- Lets the long lower edges of a sheet-steel battery hood be screwed down on a flat base. One part on each side.
- The hood is stainless 304, 0.5 mm thick, 162 mm long and 112 wide, open below.
- The base is 3 mm aluminium plate. It can be drilled wherever this part needs it, but only flush heads are allowed underneath.
- Between them lies a ceramic-paper gasket, 1 mm thick, which must be squeezed to 0.8.
- Inside the hood, the battery is 8.5 mm from the side wall and may swell by 4.7 mm toward it, and insulating boards at the ends stand 134.8 mm apart.
- If a cell vents, 7 kPa lifts the hood with 127 N. Assume the two sides carry it all. The part must survive the heat of a battery fire.
- Four a year.

The screws come up from below, and the edge of a 0.5 mm wall is too thin to take an M2 thread, so the edge needs a thicker strip. It must outlast a fire, which excludes glue and plastic. I use the hood's own steel and silver-braze the strip inside the wall. Braze melts at about 650 °C, though, and burning cells can be hotter, so it can't be trusted to hold alone: three TIG welds, each 5 mm long, join the lower edges of wall and strip before brazing, midway between the holes and ground flush for the gasket. The strip is too low for spot welds.

The strip is flat bar, 5 wide and 3 high, sawn to length and milled down to 3.6 wide. At 5 mm, with 0.1 mm for the braze, it would leave 3.4 mm to the battery. That is 1.3 mm too little for a swollen battery, which would press on the steel; at 3.6 mm it leaves 4.8. The holes are in its middle, with 0.8 mm of steel on each side of them. They lie 2.4 mm from the hood's outer face, where the base ends too, so the screws' heads may be 3.8 mm wide at most, as those of ISO 7046 are. A usual countersink, 4.6 mm wide, would leave only 0.1 mm of plate at the base's edge. I ask the base's designer to sink these holes with a 90° cutter 4 mm wide, until the heads are flush; that leaves 0.4 mm. At 134.6 mm the bar fills the length between the end boards.

Four M2 screws, 40 mm apart, pull each bar down. With 64 N per side, each carries 16 N, so even pressure on the gasket sets the pitch, not strength. A 6 mm countersunk screw passes 3.8 mm of base and gasket and holds in 2.2 mm of thread, over five turns.

Welding and brazing can shift the bar, so the holes are drilled and tapped afterwards, with the base as the jig.

CAD program (CadQuery, mm):

```python
"""Nut bar."""

import cadquery as cq

BOX_X = (259, 421)
BOX_WALL = 0.5
LINER_T = 13
LINER_PLAY = 0.1
LINER_IN = BOX_WALL + LINER_PLAY
LINED_X = (BOX_X[0] + LINER_IN + LINER_T + LINER_PLAY, BOX_X[1] - LINER_IN - LINER_T - LINER_PLAY)
NUT_BAR, BAR_HOLES = (LINED_X[1] - LINED_X[0], 3.6, 3), (-60, -20, 20, 60)  # welded and brazed inside the lower edge of each side wall, clear of the swollen battery, and screwed down on the gasket

result = (
    cq.Workplane("XY")
    .box(*NUT_BAR, centered=(True, True, False))
    .pushPoints([(x, 0) for x in BAR_HOLES])
    .circle(2 / 2)
    .cutThruAll()
)
```
